This rail closes the top left edge of a cabinet frame, running front to back. Sixty a year.

Measure lengths from the rear face of the front top rail, and heights from the top of the short front leg.

- Front: the rail butts against the front rail at 0. The short leg lies under it from 0 to 40 mm, and has an M8 thread, 20 mm deep, at 20 mm on the rail's centreline.
- Rear: an 80 mm square leg begins at 860 mm. It has an 8.2 mm T-slot on that centreline, with 7 mm key holes at heights of 20 and 60 mm.
- Outside: a hanging teach pendant and cradle, under 2 kg, use slot nuts at height 20, about 700 mm along.

The top must be level with its neighbours at height 80. Its outer face lies flush with the legs', 20 mm from the centreline. Indoor use.

The two ends need different joints. At the rear there is a slotted leg to butt against. At the front the rail lies on top of a leg, so a screw straight down ties it there.

Stock 40 × 80 profile in 6063-T6, stood on edge, gives the level top at 80 mm and the pendant's slot at height 20. It is sawn to 860 mm. The rear end has its two cores tapped M8, 20 mm deep, for screws whose heads slide in the leg's slot.

At the front, a 9 mm hole goes straight down, 20 mm from the end. Its 14.5 mm counterbore is 14 mm deep, because the top slot is 13.5 mm deep and the head needs solid metal below it. That leaves 66 mm under the head, so an M8 × 80 screw has 14 mm of thread in the leg. The head also stays below the top face. The front end is left untapped.

The part in CadQuery (millimetres):

```python
"""Left top rail. z runs along it from the front end; y is up from its middle, which is 40 mm above the short leg's top."""

import cadquery as cq

CORE = {2.5: 2.05, 3: 2.5, 4: 3.3, 5: 4.2, 6: 5, 8: 6.8, 10: 8.5, 12: 11, 16: 14, 20: 18.5}
CLEAR = {2.5: 2.9, 3: 3.4, 4: 4.5, 5: 5.5, 6: 6.6, 8: 9, 10: 11}
SPOT = {2.5: 5.2, 3: 6.5, 4: 8.2, 5: 9.5, 6: 11.5, 8: 14.5, 10: 18}  # counterbores

DEPTH = 980
CELL = 40  # slot pitch of the 40 series profile
LEG = 2 * CELL
SLOT, LIP = 8.2, 4.3  # slot 8: opening and lip
SLOT_SHAPE = [(SLOT / 2, 0), (SLOT / 2, LIP), (10, LIP), (10, 8), (4.3, 13.5)]  # across, depth
CELL_VOID = [(13.5, 4.3), (7.5, 10), (7.5, 17.5)]  # between two cells: along, across
CORNER_VOID = (12.5, 17.5)
SIDE_RAIL = DEPTH - 2 * LEG
LEFT_RAIL = SIDE_RAIL + CELL
RAIL_THREAD = 20
TIE_SINK = 14

RAIL_CORES = [(0, -CELL / 2), (0, CELL / 2)]
length = LEFT_RAIL
tie = CELL / 2

near, far = CORNER_VOID
arm = [(v, -u) for u, v in CELL_VOID] + [(v, u) for u, v in CELL_VOID[::-1]]
middle_void = arm + [(-x, -y) for x, y in arm]

# The bar with its voids, core holes and the threads in its far end
bar = (
    cq.Workplane("XY")
    .rect(CELL, LEG)
    .extrude(length)
    .edges("|Z")
    .fillet(2)
    .faces(">Z")
    .workplane(origin=(0, 0, length))
    .rarray(near + far, CELL + near + far, 2, 2)
    .rect(far - near, far - near)
    .cutThruAll()
    .polyline(middle_void)
    .close()
    .cutThruAll()
    .pushPoints(RAIL_CORES)
    .hole(CORE[8])
    .pushPoints(RAIL_CORES)
    .hole(8, RAIL_THREAD)
)

# Slots: one in each short side, two in each long side
slot = (
    cq.Workplane("XY")
    .polyline([(-u, v) for u, v in SLOT_SHAPE] + SLOT_SHAPE[::-1])
    .close()
    .extrude(length)
)
for x, y, angle in [
    (0, -CELL, 0),
    (CELL / 2, -CELL / 2, 90),
    (CELL / 2, CELL / 2, 90),
    (0, CELL, 180),
    (-CELL / 2, CELL / 2, 270),
    (-CELL / 2, -CELL / 2, 270),
]:
    bar = bar.cut(slot.rotate((0, 0, 0), (0, 0, 1), angle).translate((x, y, 0)))

# Counterbored hole for the tie screw, from the top
bar = (
    bar.copyWorkplane(cq.Workplane("ZX", origin=(0, CELL, tie)))
    .pushPoints([(0, 0)])
    .cboreHole(CLEAR[8], SPOT[8], TIE_SINK)
)

result = bar
```
